The nose wall of a camera drone closes the body in front and carries the frame round the camera head.

Datum: craft centreline, and the top of the lower body plate (z 0).

1. It stands on the lower plate and carries a flat rail whose underside is at z 26. One M2.5 screw comes from below and one from above at each of x ±30.
2. Two bars, 6 mm wide, butt against its front at x ±45.5, between z 9.5 and 26. Each has M2.5 threads in its end at z 12.3 and 17.3.
3. A bad landing pushes up with 50 N on one bar, 76 mm ahead of this wall.
4. The head's wires pass at x 0, z 19, in a rubber bush for an 8 mm hole.
5. Cooling air enters here, through glued mesh. The fan's open area is 440 mm², and the inlet should be no smaller.
6. Outdoor use. 1,000 a year.

The screws from above and below decide the thickness: they thread into the wall's edges. With 5 mm of 6061 there is 1.25 mm of metal on each side of an M2.5 thread. The outline, windows and wire hole are laser-cut, and the edges are drilled and tapped 6 mm deep in a jig.

The wall is 74 mm wide at its foot and spreads into ears 97 mm across, which back the full width of both bars. The bars' screws pass through plain 2.7 mm holes from behind. In a bad landing the moment on one bar is 50 x 76 = 3,800 N mm. If the two screws alone resist it, with the bar pivoting on its top edge, the lower one pulls with about 200 N, which an M2.5 screw bears easily.

Two windows of 17 x 18 mm, one on each side of the wire hole, give about 600 mm² before the mesh. A mesh that is half open would leave only 300 mm², less than the fan's 440, so it must be a coarse one, at least 74% open. The metal left round them gives the mesh a 2 mm border for its glue.

The part in OpenSCAD (millimetres):

```openscad
// Bulkhead. Closes the nose between the plates; its ears carry the braces, two windows let air in, and a hole the gimbal's wires.
//
// Drawn flat: x runs across, y is the height, with the foot at y = 56 (the brief's z 0), and z runs forward from the back face.

$fn = 96;
eps = 0.01;

ARM_TOP = 92;
ARM_T = 6;
ARM_Z = ARM_TOP - ARM_T;
PLATE_T = 2;
STANDOFF_L = 28;
TOP_PLATE_Z = ARM_Z - PLATE_T;
BOTTOM_PLATE_Z = TOP_PLATE_Z - STANDOFF_L - PLATE_T;
RAIL_Z = 82;
BULKHEAD_YS = [-104.5, -99.5];
BULKHEAD_SCREW_X = 30;
BRACE_X = 45.5;
BRACE_T = 6;
BRACE_SCREW_ZS = [68.3, 73.3];
INLET_X = 17;
INLET_Z = 69;
INLET_SIZE = [17, 18];
INLET_R = 3;
BUSH_D = 8;
GIMBAL_Z = 75;
SCREW_D = 2.5;
CLEAR = 2.7;
PITCH = 0.45;

BULKHEAD_Z = BOTTOM_PLATE_Z + PLATE_T;
BULKHEAD_TAP = 6;  // depth of the threads in its edges

ear = BRACE_X + BRACE_T / 2;
low = BRACE_SCREW_ZS[0] - 3.5;
thick = BULKHEAD_YS[1] - BULKHEAD_YS[0];

// A whole outline from its right half.
function mirrored(half) =
    concat(half, [for (i = [len(half) - 1 : -1 : 0]) [-half[i][0], half[i][1]]]);

// A polygon with rounded corners.
module outline(points, radius) {
    offset(r = -radius) offset(delta = radius)
        offset(r = radius) offset(delta = -radius)
            polygon(points);
}

// A blind threaded hole going up from the origin, with the core hole three pitches deeper.
module tapped(d, pitch, depth) {
    translate([0, 0, -eps]) {
        cylinder(d = d, h = depth + eps);
        cylinder(d = d - pitch, h = depth + 3 * pitch + eps);
    }
}

module profile() {
    difference() {
        outline(mirrored([[37, BULKHEAD_Z], [40, low], [ear, low], [ear, RAIL_Z]]), 0.5);
        translate([0, GIMBAL_Z])
            circle(d = BUSH_D);
        for (s = [1, -1]) {
            translate([s * INLET_X, INLET_Z])
                offset(r = INLET_R)
                    square([INLET_SIZE[0] - 2 * INLET_R, INLET_SIZE[1] - 2 * INLET_R], center = true);
            for (z = BRACE_SCREW_ZS)
                translate([s * BRACE_X, z])
                    circle(d = CLEAR);
        }
    }
}

difference() {
    linear_extrude(height = thick)
        profile();
    for (x = [BULKHEAD_SCREW_X, -BULKHEAD_SCREW_X]) {
        translate([x, BULKHEAD_Z, thick / 2])
            rotate([-90, 0, 0])
                tapped(SCREW_D, PITCH, BULKHEAD_TAP);
        translate([x, RAIL_Z, thick / 2])
            rotate([90, 0, 0])
                tapped(SCREW_D, PITCH, BULKHEAD_TAP);
    }
}
```
